A telescopic boom is driven by an actuator whose rear eye, 30 mm wide, hangs on an M12 bolt of grade 10.9 midway between two 8 mm steel side plates, 110 mm apart inside. The eye pushes and pulls with up to 8.1 kN, and the bolt must not bend under it; design what fills the space on either side of the eye, leaving 0.5 mm of play there. The actuator's gearbox begins 24 mm ahead of the bolt's axis and must stay clear. The boom works outdoors, and 300 pieces are needed a year.

Left alone between the plates, the bolt would bend with 8.1 kN × (110/4 − 30/8) mm = 192 N·m. That is over 1,100 MPa in a 12 mm shank, beyond the 940 MPa at which grade 10.9 yields. A stiff boss must therefore carry it right up to the eye.

Half of 110 less half the eye and 0.5 mm gives a length of 39.5 mm. The boss is turned and drilled from 30 mm S355 bar and welded to the side plate. Each takes half the force at its free end: 4,050 N × 39.5 mm = 160 N·m at the weld, 62 MPa in the ring.

Its radius of 15 mm leaves 9 mm to the gearbox. The 12.5 mm bore lets the bolt through both bosses even when welding has moved them slightly.

The part in FreeCAD (millimetres):

```python
"""Cheek boss."""

import FreeCAD as App
import Part
from FreeCAD import Vector

BOOM_W = 100
PACKER_T = 5
CHEEK_Y = BOOM_W / 2 + PACKER_T
EYE_BOLT, SMALL_EYE_W, BOSS_D = 12, 30, 30


def stepped(d, bore, length, edge=0.5):
    """A turned piece from z = 0 up: diameter outside and inside, its edges chamfered."""
    body = Part.makeCylinder(d / 2, length)
    hole = Part.makeCylinder(bore / 2, length + 2, Vector(0, 0, -1))
    piece = body.cut(hole)
    rims = [e for e in piece.Edges if isinstance(e.Curve, Part.Circle)]
    return piece.makeChamfer(edge, rims)


inside = CHEEK_Y
d = BOSS_D
bolt = EYE_BOLT

length = inside - SMALL_EYE_W / 2 - 0.5

result = stepped(d, bolt + 0.5, length)
Part.show(result)
```
